Drain ducts in a polypropylene reagent trough are drilled from outside and leave four mouths that must be closed for good, so 600 plugs go into 150 troughs a year. From the trough's outer face, each mouth is 4.5 mm wide for 3.2 mm and 4 mm wide beyond, and the nearest crossing duct begins 5.7 mm in. The joint sees buffers, detergents and the light suction of a drain pump; nothing may stand out from the face or loosen in washing.

Glue holds poorly on polypropylene, and an O-ring or thread would add a gap where reagent stays. A plug of the same plastic can be welded, so I turn it from PP and join it ultrasonically.

It has two steps. The pilot, 3.9 mm across and 1.5 long, ends in the 4 mm duct, but reaches it only when the head is already 1.7 mm into its hole. From there on it keeps the plug straight; until then a guide bush on the welding fixture, bored 0.1 mm over the head, must do so. The head is 4.9 mm across and 3 long, 0.4 mm more than its hole. As the horn drives it in, this excess melts along the whole wall and makes a shear joint. A 0.3 mm chamfer brings its front edge down to 4.3 mm and lets it start.

The excess comes to 0.2 mm a side, and a shear joint on so small a part needs 0.2 to 0.3. A 4.7 mm head would give only 0.1, half the least, and its weld couldn't be trusted to stay tight. The larger head displaces some 8.2 mm³, and the recess left above it holds only 3.2, so melt that rises past the face is trimmed flush.

The head stops on the hole's shoulder, which leaves its top 0.2 mm below the face. The pilot then ends 4.7 mm in, 1 mm short of the nearest crossing duct.

The model, in CadQuery:

```python
"""Duct plug. The horn drives its head, a shear joint, down to the shoulder; the pilot is in the duct for the last 1.5 mm.

z = 0 is the head's top, which ends 0.2 mm below the trough's outer face; the pilot points to -z, into the duct.
"""

import cadquery as cq

LEAD_IN = 0.4
DUCT_D = 4
PLUG_D = 4.5
PLUG_HEAD = 3
PLUG_L = 4.5
PLUG_TIGHT = 0.4  # on the diameter: the shear joint needs at least 0.2 a side

result = (
    cq.Workplane("XY")
    .circle((PLUG_D + PLUG_TIGHT) / 2)
    .extrude(-PLUG_HEAD)
    .faces("<Z")
    .chamfer(0.3)
    .faces("<Z")
    .workplane()
    .circle((DUCT_D - 0.1) / 2)
    .extrude(PLUG_L - PLUG_HEAD)
    .faces("<Z")
    .chamfer(LEAD_IN)
)
```
